The rigid centre of a 101.6 × 25.4 mm robot wheel. A soft tread, 5.5 mm thick, is moulded round it afterwards and must not creep sideways.

Distances run along the axle from the hub's face:
- hub at 0: 24 mm across, boss 7.95 mm wide and 1.6 mm high, four #6-32 threads on a 16 mm circle. Two screws, 31.75 mm long with 6.65 mm heads, come from the far side and need 8 to 9 mm of thread.
- at 25.98 mm, the inner ring of a bearing, 8.2 mm across, which the core must meet; the bearing's shield lies 0.3 mm further back
- the same core serves all six wheels of the robot: on the two front ones a spacer 8 mm across stands in the ring's place, and on the two centre ones the ring is at 26.6 mm and the core must run free of it
- at 26.9 mm, a fixed plate
- the axle is 6 mm throughout
- accessories bolt on with six #10 screws, 4.83 mm thick, on a 47.6 mm circle

One wheel may carry 88 N with knocks, and 4.5 N m of drive. 4,800 a year, indoors.

Knocks call for a tough plastic, and 4,800 a year for a mould. I choose polycarbonate.

The mould parts in a 2.5 mm web at mid-width, and the walls taper both ways from there. The rim is 2.2 mm thick. Six ribs of 1.4 mm tie it to a ring of 13 mm radius, which bears on the hub near its edge and steadies the wheel. A bead round the rim, 3 mm wide and 1 mm high, keys the tread sideways.

The screws seat 23 mm from the hub, which gives 8.75 mm of thread and keeps their heads within the wheel's width. Each of the two takes 4.5/(2 × 0.008) = 280 N of drive, so their holes are closest, 3.7 mm, at the hub's face.

Between the heads a nose 8.6 mm across runs on to 25.98 mm and meets the bearing's inner ring. It overhangs that ring by 0.2 mm all round, clear of the shield behind. On a centre wheel it stops 0.6 mm short. Its 6.2 mm bore rides on the axle. At the hub end the bore is 8.1 mm for the boss.

Six 5.1 mm holes lie between the ribs for accessories.

CAD program (CadQuery, mm):

```python
"""Wheel core. The hub's face is at z = 0; the screw heads lie sunk beside the nose. It parts in the web, and every wall tapers from there."""

from math import cos, radians, sin, tan
import cadquery as cq

INCH = 25.4
SHEET = 2.29  # 0.090 in
LEAD_IN = 0.3
WHEEL_D, WHEEL_W = 4 * INCH, 1 * INCH
CROSS_L, STANDOFF_L = 11.25 * INCH, 63
INNER_X = CROSS_L / 2  # inboard face of the inner plate
BAY_X = INNER_X + SHEET  # its wheel-side face
OUTER_X = BAY_X + STANDOFF_L  # wheel-side face of the outer plate
SKIN_X = OUTER_X + SHEET
BEARING_W = 4
BEARING_FLANGE = 0.8
BEARING_BODY = BEARING_W - BEARING_FLANGE
HUB_W = 9.5
BOSS_L = 1.6
ROUND_HUB_W = 10  # wider than the D-bore hub, so that the same wheel fills a corner axle and runs free on the centre one
HUB_CIRCLE = 16  # the standard hub pattern: four #6-32 threads
SET_ANGLE = 45  # the threads stand this far from the set screw
SHORT_SPACER = (7.94, 6.55, 6.35, 0.15)
LONG_SPACER = (8, 6.15, 15, 0.2)
STAGGER = LONG_SPACER[2] - SHORT_SPACER[2]  # of the rear wheels and pulleys against the front ones
HALF_W = 6
EXTENSION_W = STAGGER  # the centre pulley's outer half runs in line with the rear pulley's
PILOT_DEPTH = BOSS_L + 0.2
DRAFT, CORE_DRAFT, ROOT_R = 1, 0.6, 0.4
TREAD = 5.5
RIM_R = WHEEL_D / 2 - TREAD
WHEEL_WEB, WHEEL_WALL, RIB, RIBS, RIB_FROM, RIB_TO = 2.5, 2.2, 1.4, 6, 3.4, 22
BEAD_W, BEAD_H = 3, 1  # keys the tread
WHEEL_BORE, WHEEL_HUB_W, WHEEL_RING_R, WHEEL_BOSS_D = 8.1, 23, 13, 7.6
WHEEL_SCREW_HOLE = (3.7, 4.1)  # closest at the hub's face, where the screws drive in shear, and under their heads
NOSE_D, NOSE_BORE, NOSE_FUNNEL = 8.6, 6.2, (20.5, 22)  # the nose rides on the axle and bears on the outer bearing's inner ring
WHEEL_HOLE, WHEEL_HOLE_CIRCLE = 5.1, 47.6  # 1.875 in sprocket circle
SPACER_X = INNER_X + BEARING_BODY
STATIONS = (-1, 0, 1)
PULLEY_X = {e: SPACER_X + (LONG_SPACER if e > 0 else SHORT_SPACER)[2] - PILOT_DEPTH for e in STATIONS}
HUB_X = {e: PULLEY_X[e] + 2 * HALF_W + (EXTENSION_W if e == 0 else 0) for e in STATIONS}
WHEEL_X = {e: HUB_X[e] + (ROUND_HUB_W if e else HUB_W) for e in STATIONS}
NOSE_END = SKIN_X - BEARING_BODY - WHEEL_X[1]  # from the hub's face: it closes the corner axles' stacks, and leaves the centre one 0.6


def polar(radius, angle):
    return radius * cos(radians(angle)), radius * sin(radians(angle))


HUB_THREADS = [polar(HUB_CIRCLE / 2, SET_ANGLE + 90 * k) for k in range(4)]


def drafted(diameter, height):
    """Radii at the root and at the tip of a moulded boss or pin."""
    return diameter / 2 + height * tan(radians(DRAFT)), diameter / 2


def rim_outside():
    """The core's outside as (r, z): drafted both ways from the bead in the middle."""
    middle, slope = WHEEL_W / 2, tan(radians(DRAFT))
    foot = RIM_R + (middle - BEAD_W / 2) * slope
    lower = [(RIM_R, 0), (foot, middle - BEAD_W / 2), (foot + BEAD_H, middle - BEAD_W / 2)]
    return lower + [(r, WHEEL_W - z) for r, z in lower[::-1]]


def turned(points):
    """A solid of revolution about z from its (r, z) outline."""
    return cq.Workplane("XZ").polyline(points).close().revolve(360, (0, 0, 0), (0, 1, 0))


middle, slope, lean = WHEEL_W / 2, tan(radians(DRAFT)), tan(radians(CORE_DRAFT))
inside, web, hub_up = RIM_R - WHEEL_WALL, (WHEEL_W - WHEEL_WEB) / 2, WHEEL_HUB_W - middle

waist = RIB / 2 + (RIB_TO - middle) * slope
rib = (
    cq.Workplane("YZ")
    .workplane(offset=WHEEL_RING_R - WHEEL_WALL / 2)
    .polyline([(-RIB / 2, RIB_FROM), (RIB / 2, RIB_FROM), (waist, middle), (RIB / 2, RIB_TO), (-RIB / 2, RIB_TO), (-waist, middle)])
    .close()
    .extrude(RIM_R - WHEEL_RING_R)
)

# Rim and web
core = turned([(inside, 0), *rim_outside(), (inside, WHEEL_W), (inside - web * slope, WHEEL_W - web), (0, WHEEL_W - web), (0, web), (inside - web * slope, web)])

# The tube round the bore, and the ring that bears on the hub
for outer in (WHEEL_BORE / 2 + WHEEL_WALL, WHEEL_RING_R):
    inner, root, tip = outer - WHEEL_WALL, middle * lean, (middle - hub_up) * lean
    core = core.union(
        turned([(inner, 0), (outer, 0), (outer + root, middle), (outer + tip, WHEEL_HUB_W), (inner - tip, WHEEL_HUB_W), (inner - root, middle)])
    )
core = (
    core.edges("%CIRCLE")
    .filter(lambda e: WHEEL_RING_R < e.radius() < inside and abs(e.Center().z - middle) < WHEEL_WEB)
    .fillet(2 * ROOT_R)
)

root, tip = drafted(NOSE_D, NOSE_END - WHEEL_HUB_W)
core = core.union(turned([(0, middle), (root, middle), (root, WHEEL_HUB_W), (tip, NOSE_END), (0, NOSE_END)]))

root = WHEEL_BOSS_D / 2 + middle * slope
boss = turned([(0, 0), (WHEEL_BOSS_D / 2, 0), (root, middle), (root - hub_up * slope, WHEEL_HUB_W), (0, WHEEL_HUB_W)])
for x, y in HUB_THREADS:
    core = core.union(boss.translate((x, y, 0)))

for k in range(RIBS):
    core = core.union(rib.rotate((0, 0, 0), (0, 0, 1), k * 360 / RIBS))

# The bore takes the hub's boss, and narrows to the axle in the nose
wide, narrow = WHEEL_BORE / 2, NOSE_BORE / 2
core = core.cut(
    turned([(0, 0), (wide + LEAD_IN, 0), (wide, LEAD_IN), (wide - NOSE_FUNNEL[0] * lean, NOSE_FUNNEL[0]), (narrow, NOSE_FUNNEL[1]),
            (narrow, NOSE_END - LEAD_IN), (narrow + LEAD_IN, NOSE_END), (0, NOSE_END)])
)

screw_hole = turned([(0, 0), (WHEEL_SCREW_HOLE[0] / 2, 0), (WHEEL_SCREW_HOLE[1] / 2, WHEEL_HUB_W), (0, WHEEL_HUB_W)])
for x, y in HUB_THREADS:
    core = core.cut(screw_hole.translate((x, y, 0)))

wheel_holes = (
    cq.Workplane("XY")
    .polarArray(WHEEL_HOLE_CIRCLE / 2, 180 / RIBS, 360, RIBS)
    .circle(WHEEL_HOLE / 2)
    .extrude(WHEEL_W)
)
result = core.cut(wheel_holes)
```
